Over a mower's main belt drive lies a guard. A flat outer side sheet already exists; this part closes the top and the rear. Datum: the rotor's axis, y rearward, z up; x to the right of the machine's middle. All in mm.

- Belt on the engine's pulley: radius 68.5 about (615, 257). At y = 264 its upper run passes z = 343, and it falls slightly toward the rear.
- Side sheet: inner face at x = 244. The engine's casing begins at x = 90; pulleys lie between 96 and 185.
- The cradle arm below, from x = 236 to 244, has its upper edge at z = 150. Inside it lies the engine's deck, with its top at z = 124.
- At the front a cowl overlaps this part from y = 264 to 288, its underside at z = 356. Two M6 screws from above hold it, at x = 110 and 205, y = 276; nobody can reach underneath.
- Chaff, vibration, a broken belt now and then.
- 300 a year.

Top and rear can be a single strip bent once, so there is no seam above the engine pulley for a broken belt to open. I laser-cut it from 2 mm DC01 and roll the bend.

The strip is 148 mm wide. It butts against the side sheet at x = 244, where it is welded, and ends at x = 96: all pulleys are covered, and 6 mm remain to the engine's casing.

Its top lies at z = 356 to meet the cowl, which leaves 11 mm above the belt at the front. The rear face is at y = 703, with 17.5 mm behind the belt. A bend of 88 mm outer radius joins the two and roughly follows the pulley. Over the arm the lower end stops at z = 153, 3 mm above it, so it cannot rattle on it. If it stopped there all the way across, a slot 29 mm high and 140 mm wide would stay open down to the deck, with the belt only 66 mm away, where fingers reach it. So from x = 96 to 228 a tongue runs on down to z = 127. This leaves 3 mm above the deck and 8 mm beside the arm, too narrow for a finger to reach the belt.

The 8 mm also let the guard in. The engine's fuel tank overhangs it, so it comes from the side, held 26 mm high to bring the tongue over the arm. It stops 6 mm short, just before the tank's sump, drops inside the arm and slides home.

Two 8.7 mm holes in the lapped edge take self-clinching M6 nuts, because the screws can only be worked from above.

CAD program (FreeCAD, mm):

```python
"""Guard band.

x = 0 is the side sheet's inner face, 244 to the right of the machine's middle, and x runs toward the middle; y and z start at the rotor's axis.
"""

import math

import FreeCAD as App
import Part
from FreeCAD import Vector

SHEET = 2  # covers and guards
CLINCH_HOLE = 8.7  # self-clinching nut M6
ARM_X, ARM_T, ARM_TOP = 236, 8, 150
ARM_OUT = ARM_X + ARM_T
DECK_Z = 124
GAP = 3  # above the arm and the deck
TONGUE_GAP = 8  # beside the arm: the guard drops in 6 short of its place, and then slides home
CROSS = (200, 270)
CRANK = (615, DECK_Z + 133)
GUARD_R = 88
GUARD_FRONT = 264
GUARD_X = -96
GUARD_TOP = CROSS[1] + GUARD_R - 2
GUARD_LAP = 24  # the cowl lies on the guard over this length
LAP_BOLTS = [(x, GUARD_FRONT + GUARD_LAP / 2) for x in (-205, -110)]


rear = CRANK[0] + GUARD_R
bottom = DECK_Z + GAP
bend = Vector(0, rear - GUARD_R, GUARD_TOP - GUARD_R)  # centre of the bend


def on_bend(r, angle):
    """The point of the bend at radius r, at an angle up from +y."""
    a = math.radians(angle)
    return bend + Vector(0, r * math.cos(a), r * math.sin(a))


inner_r = GUARD_R - SHEET
p1 = Vector(0, rear, bottom)
p2 = Vector(0, rear, bend.z)
p3 = Vector(0, bend.y, GUARD_TOP)
p4 = Vector(0, GUARD_FRONT, GUARD_TOP)
p5 = Vector(0, GUARD_FRONT, GUARD_TOP - SHEET)
p6 = Vector(0, bend.y, GUARD_TOP - SHEET)
p7 = Vector(0, rear - SHEET, bend.z)
p8 = Vector(0, rear - SHEET, bottom)
profile = Part.Wire([
    Part.LineSegment(p1, p2).toShape(),
    Part.Arc(p2, on_bend(GUARD_R, 45), p3).toShape(),
    Part.LineSegment(p3, p4).toShape(),
    Part.LineSegment(p4, p5).toShape(),
    Part.LineSegment(p5, p6).toShape(),
    Part.Arc(p6, on_bend(inner_r, 45), p7).toShape(),
    Part.LineSegment(p7, p8).toShape(),
    Part.LineSegment(p8, p1).toShape(),
])
band = Part.Face(profile).extrude(Vector(ARM_OUT + GUARD_X, 0, 0))

# the arm stands here; what is left beside it is the tongue
band = band.cut(Part.makeBox(ARM_T + TONGUE_GAP, 3 * SHEET, ARM_TOP + GAP - DECK_Z,
                             Vector(0, rear - 1.5 * SHEET, DECK_Z)))

for x, y in LAP_BOLTS:
    band = band.cut(Part.makeCylinder(CLINCH_HOLE / 2, 3 * SHEET,
                                      Vector(x + ARM_OUT, y, GUARD_TOP - 2 * SHEET)))

result = band
Part.show(result)
```
